The electrical cabinet of a stone saw has one large sheet door, 1,200 mm wide and 985 mm high, in 2 mm steel. A foam seal round its edge pushes back with 50 N on each metre. The door must stay flat enough to keep slurry out.

- Two level 30 mm square cross members already stiffen the door's inside, with 865 mm between them. This part is the upright that joins their ends, one near each side of the door.
- On one side the door is held by hinges at 125 and 545 mm above its lower edge, on the other by locks at 190 and 795 mm.
- Bowing between or beyond these points should stay below 0.5 mm.
- 120 a year, painted with the door.

The worst place is above the upper hinge, where 440 mm of door stands free. A 30 x 30 x 2 mm tube with rounded corners has I = 28,000 mm⁴. The seal's push along it, about 30 N from the door's top edge at its end, and the slope at the hinge bend it there by some 0.4 mm, inside the 0.5 mm allowed.

The section matches the cross members, so the four tubes form a flush frame on the sheet. Its 2 mm wall is as thick as the door's, which lets both be welded with the same heat.

The tube is S235, sawn square at 865 mm to fit between the cross members. Square butts need no mitres, and the tube's flat side lies fully on the sheet. It has no holes.

The model, in CadQuery:

```python
"""Door stile, upright. z = 0 lies 260 below the door's lower edge; the tube starts 60 above that edge."""

import cadquery as cq

SKIN = 2  # the tube's wall, as thick as the door's sheet
CABINET_LOW = 260
CABINET_TOP = 1245
DOOR_TUBE, DOOR_FRAME = 30, (350, 1422, CABINET_LOW + 30, CABINET_TOP - 30)  # front, rear, low, top


def tube(plane, w, h, wall, length):
    """A hollow section to EN 10219."""
    outer = plane.rect(w, h).extrude(length).edges("|Z").fillet(1.5 * wall)
    bore = plane.rect(w - 2 * wall, h - 2 * wall).extrude(length).edges("|Z").fillet(0.5 * wall)
    return outer.cut(bore)


_, _, low, top = DOOR_FRAME

result = tube(
    cq.Workplane("XY", origin=(0, 0, low + DOOR_TUBE)), DOOR_TUBE, DOOR_TUBE, SKIN, top - low - 2 * DOOR_TUBE
)
```
